Under a toy arm's turntable, this gear takes drive from a 38-tooth gear of module 0.8, 40 mm away, and passes up to 0.40 N m at 62:38 to an upright steel shaft, a 3 mm hexagon that must lift out by hand. Heights are from the table: the driving teeth lie at 12.9 to 15.8 mm, the base offers a 6.6 mm bore from 3.8 mm up to a thrust face at 6.8 mm, the shaft's foot stands at 4.7 mm, and a second gear must turn freely on top, with an 8.6 mm bore from 21 to 23 mm and its seat at 23 mm. Another drum, 28.6 mm across and also 40 mm away, stands level with the teeth and must not be touched; 50,000 gears are needed a year.

The ratio gives 62 teeth. The drum leaves a radius of 40 − 14.3 = 25.7 mm, so I shorten the addendum to 0.85 modules. The tips then reach 25.5 mm and pass it by 0.2 mm.

At 0.40 N m the teeth carry 0.40 / 0.0248 = 16 N. On a face 2.7 mm wide that is about 18 MPa, well within moulded acetal, which also runs in the base without a bush. Below the teeth a hub rests on the thrust face, and a 6.4 mm journal turns in the bore. Above them a pilot 8.4 mm across rises to 23 mm and carries the next gear.

The hexagon socket is 3.06 mm across flats and 7.3 mm deep, so the shaft slides in yet has a long hold. Above the socket the bore opens to at least 4.8 mm and clears the shaft's corners. Six windows lighten the web.

The part in build123d (millimetres):

```python
"""Grip tube gear."""

from math import acos, cos, degrees, pi, radians, sin, sqrt, tan
from build123d import *

def polar(radius, angle, about=(0, 0)):
    return about[0] + radius * cos(radians(angle)), about[1] + radius * sin(radians(angle))


DRAFT = 0.6
LEAD_IN = 0.3
GAP = 0.2
HEX = 3
JOURNAL = 6.4
MODULE = 0.8
PRESSURE_ANGLE = 20
TUBE_Z = 62
FLOOR = 3.8
THRUST_BOSS = 6.8
SHAFT_FOOT = 4.7
TUBE_GEAR = {"grip": (13, 15.7), "elbow": (26.7, 29.4), "shoulder": (30.8, 33.5)}
NEST = {"elbow": (4.2, 23), "shoulder": (7, 28.4)}  # radius and height of the pilot on which each tube gear sits
CUT = Mode.SUBTRACT
SIDE = Rot(90, 0, 0)  # lays a sketch in the side view, with its z toward the near side


def outline(*corners):
    """A polygon; a third number rounds that corner."""
    ends = []
    for before, corner, after in zip(corners[-1:] + corners, corners, corners[1:] + corners):
        point = Vector(*corner[:2])
        if len(corner) < 3:
            ends.append([point])
            continue
        back, on = (Vector(*before[:2]) - point).normalized(), (Vector(*after[:2]) - point).normalized()
        half, radius = acos(back.dot(on)) / 2, corner[2]
        ends.append([point + back * radius / tan(half), point + (back + on).normalized() * (radius / sin(half) - radius), point + on * radius / tan(half)])
    edges = []
    for here, then in zip(ends, ends[1:] + ends):
        edges += [Edge.make_three_point_arc(*here)] if len(here) > 1 else []
        edges.append(Edge.make_line(here[-1], then[0]))
    face = Face(Wire(edges))
    return face if face.normal_at().Z > 0 else -face


def disc(radius, at=(0, 0)):
    return Face(Wire.make_circle(radius, Plane((*at, 0))))


def hexagon(flats, *corner):
    return outline(*((*polar(flats / sqrt(3), 60 * k), *corner) for k in range(6)))


def fan(inner, outer, start, end, about=(0, 0)):
    arc = lambda r, angles: Edge.make_three_point_arc(*(polar(r, a, about) for a in angles))
    spoke = lambda a, radii: Edge.make_line(*(polar(r, a, about) for r in radii))
    angles = (start, (start + end) / 2, end)
    return Face(Wire([spoke(start, (inner, outer)), arc(outer, angles), spoke(end, (outer, inner)), arc(inner, angles[::-1])]))


def around(shape, count, start=0):
    return [Rot(0, 0, start + 360 * k / count) * shape for k in range(count)]


def prism(sketch, z0, z1, draft=None):
    """The sketch at z0, extruded to z1 and narrowing that way by the draft, which walls of up to 3 mm go without."""
    draft = (DRAFT if abs(z1 - z0) > 3.001 else 0) if draft is None else draft
    solids = []
    for face in (f for s in (sketch if isinstance(sketch, list) else [sketch]) for f in s.faces()):
        solid = extrude(Pos(0, 0, z0) * face, abs(z1 - z0), dir=(0, 0, z1 - z0), mode=Mode.PRIVATE, clean=False).solid()
        walls = [f for f in solid.faces() if abs(f.normal_at().Z) < 0.5]
        solids.append(solid.draft(walls, Plane((0, 0, z0), z_dir=(0, 0, z1 - z0)), draft) if draft else solid)
    return solids[0] if len(solids) == 1 else Compound(solids)


def pad(sketch, z0, z1, draft=None):
    add(prism(sketch, z0, z1, draft).solids())


def pocket(sketch, mouth, bottom, draft=None):
    add(prism(sketch, mouth, bottom, draft).solids(), mode=CUT)


def turned(*profile, at=(0, 0)):
    """A profile in (radius, z), revolved."""
    return Pos(*at) * revolve(SIDE * outline(*profile), Axis.Z, mode=Mode.PRIVATE).solid()


def drafted(z0, z1):
    return abs(z1 - z0) * tan(radians(DRAFT)) if abs(z1 - z0) > 3.001 else 0


def hole(radius, mouth, bottom, *places, draft=True):
    """Cored holes with a lead-in; the radius holds at the bottom."""
    wide, step = radius + draft * drafted(mouth, bottom), LEAD_IN if bottom > mouth else -LEAD_IN
    add([turned((0, mouth), (wide + LEAD_IN, mouth), (wide, mouth + step), (radius, bottom), (0, bottom), at=at) for at in places or [(0, 0)]], mode=CUT)


def peg(radius, root, tip, *places, draft=True):
    """Round pegs with a lead-in; the radius holds at the root."""
    slim, step = radius - draft * drafted(root, tip), LEAD_IN if tip > root else -LEAD_IN
    add([turned((0, root), (radius, root), (slim, tip - step), (slim - LEAD_IN, tip), (0, tip), at=at) for at in places or [(0, 0)]])


def socket(flats, mouth, bottom, draft=None):
    """A hexagon bore with a lead-in; the size holds at the bottom."""
    wide = flats + 2 * drafted(mouth, bottom) * (draft is None)
    pocket(hexagon(wide), mouth, bottom, draft)
    pocket(hexagon(wide + 0.8), mouth, mouth + (0.45 if bottom > mouth else -0.45), 45)


def gear(teeth, module=MODULE, addendum=None, dedendum=1.25, backlash=0.11):
    """Involute teeth, the first on +x; backlash in modules."""
    pitch = module * teeth / 2
    base, root = pitch * cos(radians(PRESSURE_ANGLE)), pitch - dedendum * module
    tip, foot = pitch + module * (addendum or (1 if teeth < 17 else 0.85)), max(base, root)
    involute = lambda angle: tan(angle) - angle
    half = lambda r: degrees((pi / 2 - backlash) / teeth + involute(radians(PRESSURE_ANGLE)) - involute(acos(min(1, base / r))))
    flank, edges = (foot, (foot + tip) / 2, tip), []
    for middle in (360 * k / teeth for k in range(teeth)):
        rise, fall = [polar(r, middle - half(r)) for r in flank], [polar(r, middle + half(r)) for r in flank[::-1]]
        start, end = polar(root, middle - half(foot)), polar(root, middle + half(foot))
        edges += [Edge.make_line(start, rise[0])] if root < foot else []
        edges += [Edge.make_three_point_arc(*rise), Edge.make_line(rise[2], fall[0]), Edge.make_three_point_arc(*fall)]
        edges += [Edge.make_line(fall[2], end)] if root < foot else []
        edges.append(Edge.make_line(end, polar(root, middle + 360 / teeth - half(foot))))
    return Face(Wire(edges))


def toothed(teeth, z0, z1, module=MODULE):
    pad(gear(teeth, module), z0, z1, 0)


def spokes(inner, outer, z0, z1, count=6):
    pocket(around(fan(inner, outer, 9, 360 / count - 9), count), z1, z0, 0)


def spoked(teeth, z0, z1, hub):
    toothed(teeth, z0, z1)
    spokes(hub + 2, MODULE * teeth / 2 - 4, z0, z1)


(low, high), (pilot, seat) = TUBE_GEAR["grip"], NEST["elbow"]
with BuildPart() as wheel:
    spoked(TUBE_Z, low, high, 5)
    peg(pilot + drafted(high, seat), high, seat)
    pad(disc(4.3), low, THRUST_BOSS)
    peg(JOURNAL / 2, THRUST_BOSS, FLOOR + GAP)
    hole(2.4, seat, low - 1)
    socket(HEX + 0.06, low - 1, SHAFT_FOOT, 0)

result = wheel.part
```
